- Purpose: carry alternating flux between a solenoid coil's steel frame and the iron tube and core that run through it, while the coil can still slide off.
- One sits at each end of the coil, so 400,000 a year are needed.
- Datum: the outer face of the frame's arm. The arm is 1.2 mm thick with a 9.2 mm hole. The winding's cheek lies against its inner face, so nothing may stand out there.
- The tube and the core's collar are 8 mm in diameter. A bore of 8.1 mm lines up with the rest of the coil.
- At the nut's end the collar stops 0.3 mm inside the arm's outer face, and its last 0.3 mm is chamfered. Beyond it the core narrows to a 6 mm neck, then carries the thread for the steel nut.
- The coil's end plane is 0.8 mm outside the arm. A clamp plate bears there at one end. At the other, a nut with an 11 mm collar presses with about 430 N.
- Plastic is moulded round it, flush with the end plane, in a mould that must close on this part.

Without a sleeve, the 9.2 mm hole would leave 0.6 mm of air all round the 8 mm tube. The sleeve's 8.1 mm bore cuts that to 0.05 mm and still lets the coil slide.

It is a small round part whose bore and press fit must run true to each other, so I turn it from free-cutting steel bar and nickel plate it. The stem is 9.24 mm in diameter, 0.04 mm over the hole, and 1.2 mm long, flush with the arm's inner face.

The 12 mm flange is 0.8 mm thick and does several jobs. It stops the pressing, gives the flux more face on the arm, and lengthens the bore from 1.2 to 2.0 mm, lead-in included. The longer bore helps the flux only at the clamp plate's end. At the nut's end just 0.6 mm of it faces the collar's full diameter, and the flange passes flux to the steel nut instead. The flange's outer face lies in the coil's end plane, where the mould closes on it. It also takes the nut, at 430 N / 36 mm² = 12 MPa.

On the sleeve that goes on first, a 0.3 mm lead-in at the flange guides it over the core's collar and the tube.

CAD program (build123d, mm):

```python
"""Flux sleeve. z = 0 is the flange's outer face, in the coil's end plane, and z points into the coil.
The outer face of the frame's arm is at z = 0.8."""

from build123d import *

TUBE_HOLE = 8.1
LEAD_IN = 0.3
SKIN = 0.8
YOKE_T = 1.2
SLEEVE_D = 9.24
SLEEVE_FLANGE = 12
section = [(TUBE_HOLE, LEAD_IN), (TUBE_HOLE + 2 * LEAD_IN, 0), (SLEEVE_FLANGE, 0), (SLEEVE_FLANGE, SKIN),
                   (SLEEVE_D, SKIN), (SLEEVE_D, SKIN + YOKE_T), (TUBE_HOLE, SKIN + YOKE_T)]

with BuildPart() as p:
    with BuildSketch(Plane.XZ):
        with BuildLine():
            Polyline([(d / 2, z) for d, z in dict.fromkeys(section)], close=True)
        make_face()
    revolve(axis=Axis.Z)

result = p.part
```
